A generator's petrol tank sits on soft cushions, and its filler neck comes up through the case just in front of the carrying handle. This part closes the gap, steadies the neck and keeps spilt fuel off the controls in front. Heights are from the case's top face, distances from the neck's axis.

- Neck: 50 mm diameter; its thread, 53.6 mm across, starts 22 mm up.
- Case opening: 62 mm wide and 62 to 63 mm long, corners R28.
- Top face of the case: reaches 60 mm forward and 50 mm to each side.
- Handle: its front face starts about 57 mm behind the axis and leans back about 33° from vertical.
- Fuel cap: 73 mm diameter, underside 15 mm up.
- The neck moves a little as the tank shakes.
- Sun, rain and petrol splashes.
- Fitted last, from above, over the thread.
- 50,000 a year.

A moving neck in a fixed case calls for rubber. I choose CR, which stands sun and ozone and tolerates petrol splashes. It is pressed in a shut mould whose core forms the hollow underside.

The bore is 48.8 mm, so it grips the 50 mm neck. To go on, it stretches over the 53.6 mm thread, by about 10%. Round the bore is a thick ring, 61.6 mm outside, that plugs into the case opening and carries the neck's side load. It ends 1 mm below the cap.

The rest is a 3 mm skin that covers the top face of the case and rises behind in a hood that ends a few millimetres in front of the leaning handle. At the middle of the hood's front, the cut inside the lip takes up to 1 mm off the lowest 6 mm, which leaves a wall of 2 mm there. A lip 6 mm high runs round the front and sides and clears the cap. It stops about 20 mm short of the hood on each side, so spilt fuel runs off sideways there instead of forward over the controls.

The part in CadQuery (millimetres):

```python
"""Neck sleeve.

Z points up and the front faces -Y. The case's top face, where its nose ends,
lies at z = 329 (NOSE_Z), and the neck's axis at x = 0, y = -141.5 (NECK_Y).
"""

import cadquery as cq

WALL = 3
NOSE_Z, NECK_Y = 329, -141.5
NECK_D = 50
SLEEVE_Z = 339
CAP_Z = 344


def level(z):
    return cq.Workplane("XY", origin=(0, 0, z))


def nose_plan(plane, front, half, rear, start=0):
    """Half of the nose outline, drawn on the given workplane."""
    return (
        plane.moveTo(start, front)
        .bezier([(0.72 * half, front + 1.5), (half, front + 16), (half, -135)], includeCurrent=True)
        .lineTo(half - 1, rear)
        .lineTo(start, rear + 2)
        .close()
    )


def sleeve_body(inset):
    z0, z1 = NOSE_Z - 0.4 - bool(inset), SLEEVE_Z - inset
    base = nose_plan(level(z0), -201.5 + inset, 50 - inset, -60 + inset)
    nose = nose_plan(
        base.workplane(offset=z1 - z0), -195.5 + inset, 44 - inset, -60 + inset
    ).loft(ruled=True)

    side, front, r = 39 - inset, -87 + inset, 4 - inset
    riser = (
        level(z1 - 1)
        .moveTo(0, front)
        .lineTo(side - r, front)
        .tangentArcPoint((side, front + r), relative=False)
        .lineTo(side, -56)
        .lineTo(0, -56)
        .close()
        .extrude(358 - inset - (z1 - 1))
    )
    return nose.union(riser)


half = sleeve_body(0)
half = half.union(nose_plan(level(SLEEVE_Z), -195, 43.5, -90).extrude(6))  # spill lip
half = half.cut(nose_plan(level(SLEEVE_Z), -192.3, 41, -88, -1).extrude(6))
half = half.cut(level(SLEEVE_Z).moveTo(24.5, -98).rect(51, 20).extrude(6))
half = half.cut(sleeve_body(WALL))

# sloping rear end
rear_plane = cq.Plane(origin=(0, -88.5, 327), xDir=(1, 0, 0), normal=(0, -28, 17))
half = half.intersect(cq.Workplane(rear_plane).rect(400, 400).extrude(200))

collar = (
    cq.Workplane("XZ", origin=(0, NECK_Y, 0))
    .polyline([(20, 323), (30.8, 323), (30.8, SLEEVE_Z), (29.5, CAP_Z - 1), (20, CAP_Z - 1)])
    .close()
    .revolve(360, (0, 0, 0), (0, 1, 0))
)
neck_bore = (
    cq.Workplane("XY", origin=(0, NECK_Y, 320))
    .circle((NECK_D - 1.2) / 2)
    .extrude(CAP_Z - 320)
)

result = half.mirror("YZ", union=True).union(collar).cut(neck_bore)
```
